A flat cable of 14 cores, 17.8 mm wide and 1.3 mm thick, rolls to and fro with a moving tower. At three places it has to be held on flat metal so that the movement never pulls at its connectors. Each place has two M3 threads, 26 mm apart and centred on the cable. The cable lies flat on the metal and runs square to the line of the threads.

The pull is only a few newtons, but it comes at every stroke for years. The outer cores mustn't be pinched harder than the inner ones, and the insulation mustn't be cut. Room temperature, indoors, some solvent vapour. 600 a year.

Equal pressure on 14 cores calls for a flat-bottomed groove whose depth is set by the part and not by how hard the screws are turned. So this is a small bridge: its ends sit on the metal, and the groove is 1.2 mm deep for a 1.3 mm cable. That presses every core by 0.1 mm, as long as the bridge stays straight. Pressing 14 soft cores so far takes roughly 50 N, or 2.7 N per mm of groove, and 2 mm of PA12 over the groove then bows by 2.7 × 18.3⁴ / (384 × 1700 × 5.3) = 0.09 mm in the middle, even with its ends held firmly. The outer cores are then pinched harder than the inner ones. So the bridge is aluminium, which is some 40 times as stiff: at the same thickness it bows by about 0.002 mm, and by five times that, 0.01 mm, if its ends could tilt freely. A plastic bridge 2 mm thicker would be stiff enough too, but one of the three places moves to and fro under a sheet housing, and the screw heads would pass within 1 mm of it.

The groove is 18.3 mm wide, which leaves 0.25 mm at each edge of the cable. The bridge measures 34 × 8 × 3.2 mm; 2 mm of material remains over the groove, and about 2 mm on either side of each 3.4 mm screw hole.

PA12 is tough, softer than metal on the insulation, and an insulator. Powder printing makes hundreds in one build without a mould. But it holds the groove's depth only to about ±0.2 mm, twice the press: one clamp would leave the cable loose, and the next would squeeze it by 0.3 mm. So the clamp is milled from aluminium bar instead, with the groove 1.2 ±0.05 mm deep, which presses a 1.3 mm cable by 0.05 to 0.15 mm. Where the cable enters and leaves, the groove's edges are rounded by 0.3 mm, so that they don't cut the insulation. The cable's other side lies on metal already, and as the groove runs straight through, one long grooved bar can be sawn into many clamps, whose edges are rounded afterwards.

CAD program (CadQuery, mm):

```python
"""Cable clamp. A bridge that presses the flat cable over its whole width, milled from aluminium bar."""

import cadquery as cq

CLEAR_M3 = 3.4

RIBBON_W = 17.8
RIBBON_T = 1.3
CLAMP_W, CLAMP_L, CLAMP_T = 34, 8, 3.2
CLAMP_HOLES = [(-13, 0), (13, 0)]
CLAMP_GROOVE = (RIBBON_W + 0.5, RIBBON_T - 0.1)
CLAMP_EDGE = 0.3  # radius of the groove's edges where the cable enters and leaves

groove, depth = CLAMP_GROOVE
clamp = (
    cq.Workplane("XY")
    .box(CLAMP_W, CLAMP_L, CLAMP_T, centered=(True, True, False))
    .edges("|Z")
    .fillet(1)
)
# its depth is held within 0.05 either way
clamp = clamp.cut(cq.Workplane("XY").box(groove, CLAMP_L, depth, centered=(True, True, False)))

ends = cq.selectors.BoxSelector(
    (-groove / 2 - 0.1, -CLAMP_L, -0.1),
    (groove / 2 + 0.1, CLAMP_L, depth + 0.1),
)
clamp = clamp.faces("<Y or >Y").edges(ends).fillet(CLAMP_EDGE)

clamp = clamp.cut(
    cq.Workplane("XY").pushPoints(CLAMP_HOLES).circle(CLEAR_M3 / 2).extrude(CLAMP_T)
)

result = clamp
```
